Design the outer half of a folding joint in a drone's rotor arm, 480 a year, used outdoors among crop chemicals. From the fold plane (x = 0, outward positive), a 30 mm arm tube starts at x = 54, and a vertical 6 mm pin stands 23 mm to one side of the arm's axis in the inner half's fork, which leaves 16 mm for this part between a washer and a bush; the inner half also reaches out to x = 43 on the side away from the pin. A hand-turned sleeve, threaded M39 x 3 from x = 52 to its end at x = 63 when shut, must clamp both halves on a common cone (42 mm at x = 11, 39.6 mm at x = 43) and draw back 31.5 mm to free a 130° swing, while 120 N of rotor thrust acts 350 mm from the fold and two 4.2 mm leads and one of 2.2 mm pass inside.

Thrust puts 120 N x 0.35 m = 42 N m across the joint, and the cone must carry it without play. I start from an extruded 6061-T6 bar, a round with a lug for the hinge. Most surfaces are then turned on one axis: cone, thread, bore and tube socket. Milling cuts the scarf and the knuckle.

The scarf leaves this half on the pin's side out to x = 43, where the full round begins. The knuckle is 16 mm wide with a 7 mm radius, and pockets above and below it make room for the fork's ears.

Behind the cone, a groove 5 mm wide gives the thread its run-out and can hold an O-ring that drags on the sleeve. The thread runs to x = 90, so the sleeve stays engaged when open.

The tube is bonded 47 mm deep and cross-screwed at x = 97.3, where the screw heads also stop the opened sleeve. The 26 mm bore is flared at the fold, to spare the leads.

CAD program (CadQuery, mm):

```python
"""Fold tip."""

import math
import cadquery as cq

BOND = 0.1  # glue gap, on the diameter
LEAD_IN = 0.5
ARM_D = 30
FOLD_D = 42
FOLD_SOCKET_D = 35.2
FOLD_BORE = 26
PIN_Y = 23
PIN_D = 6
KNUCKLE_R = 7
KNUCKLE_T = 16
EAR_Z = 15.5
HEEL = 7.4
TONGUE, CONE = 43, (11, 43, 39.6)  # the cone: from, to, small diameter
TIP_END, TIP_FLOOR = 101, 54
LOCK_D = 39
LOCK_THREAD = (49.7, 90)
LOCK_TRAVEL = 31.5
LOCK_GROOVE = (35, 5)
SLEEVE_END = 63
TIP_SCREW = SLEEVE_END + LOCK_TRAVEL + 2.8  # its head stops the open sleeve
CUTTER_R = 3.2  # inside corners left by the mill

ARM_SEAT = ARM_D + BOND
LUG_TOP = PIN_Y + KNUCKLE_R
LUG_SWING = 2 * math.ceil(math.hypot(LUG_TOP, EAR_Z))
GROOVE_X = LOCK_THREAD[0] - LOCK_GROOVE[1]
# half section, given as (diameter, position along the axis)
TIP_TURNED = [(FOLD_BORE + 2, -KNUCKLE_R), (LUG_SWING, -KNUCKLE_R), (LUG_SWING, HEEL), (FOLD_D, HEEL), (FOLD_D, CONE[0]), (CONE[2], CONE[1]), (LOCK_D, CONE[1]), (LOCK_D, GROOVE_X),
              (LOCK_GROOVE[0], GROOVE_X), (LOCK_GROOVE[0], LOCK_THREAD[0]), (LOCK_D, LOCK_THREAD[0]), (LOCK_D, LOCK_THREAD[1] - 2), (FOLD_SOCKET_D, LOCK_THREAD[1]), (FOLD_SOCKET_D, TIP_END - 0.5),
              (FOLD_SOCKET_D - 1, TIP_END), (ARM_SEAT + 2 * LEAD_IN, TIP_END), (ARM_SEAT, TIP_END - LEAD_IN), (ARM_SEAT, TIP_FLOOR), (FOLD_BORE, TIP_FLOOR), (FOLD_BORE, 1.1), (FOLD_BORE + 2, 0.1)]


def fold_section():
    """The extruded section of both halves: a round with the hinge's lug."""
    start = cq.Workplane("YZ", origin=(-TIP_END, 0, 0))
    lug = start.center(LUG_TOP / 2, 0).rect(LUG_TOP, 2 * EAR_Z).extrude(2 * TIP_END)
    return cq.Workplane("YZ", origin=(-TIP_END, 0, 0)).circle(FOLD_D / 2).extrude(2 * TIP_END).union(lug)


def scarf():
    """A fold half seen along the pin: its side of the scarf and the knuckle."""
    edge_x, step_x = 0.1, TONGUE + 0.2
    knuckle_y = PIN_Y - math.sqrt(KNUCKLE_R**2 - edge_x**2)
    return (
        cq.Workplane("XY", origin=(0, 0, -FOLD_D))
        .moveTo(step_x, -FOLD_D)
        .lineTo(TIP_END, -FOLD_D)
        .lineTo(TIP_END, LUG_TOP)
        .lineTo(0, LUG_TOP)
        .threePointArc((-KNUCKLE_R, PIN_Y), (edge_x, knuckle_y))
        .lineTo(edge_x, 0)
        .lineTo(step_x, 0)
        .close()
        .extrude(2 * FOLD_D)
        .edges(cq.selectors.NearestToPointSelector((edge_x, knuckle_y, 0)))
        .fillet(CUTTER_R)
        .edges(cq.selectors.NearestToPointSelector((step_x, 0, 0)))
        .fillet(CUTTER_R)
        .edges(cq.selectors.NearestToPointSelector((edge_x, 0, 0)))
        .fillet(CUTTER_R + 0.1)
    )


def ear_room():
    """Where the ears of the inner half's fork lie in this half."""
    reach = KNUCKLE_R + CUTTER_R + 0.2
    return (
        cq.Workplane("XY", origin=(0, PIN_Y + reach, KNUCKLE_T / 2))
        .rect(2 * reach, 4 * reach)
        .extrude(FOLD_D)
        .edges("|Z")
        .fillet(5)
    )


room = ear_room()
pin_hole = cq.Workplane("XY", origin=(0, PIN_Y, -FOLD_D / 2)).circle((PIN_D + 0.03) / 2).extrude(FOLD_D)
screw_hole = cq.Workplane("XZ", origin=(TIP_SCREW, FOLD_D / 2, 0)).circle(3 / 2).extrude(FOLD_D)

tip = (
    cq.Workplane("XZ")
    .polyline([(s, d / 2) for d, s in TIP_TURNED])
    .close()
    .revolve(360, (0, 0, 0), (1, 0, 0))
    .intersect(fold_section())
    .intersect(scarf())
    .cut(room)
    .cut(room.mirror("XY"))
    .cut(pin_hole)
    .cut(screw_hole)
)

result = tip
```
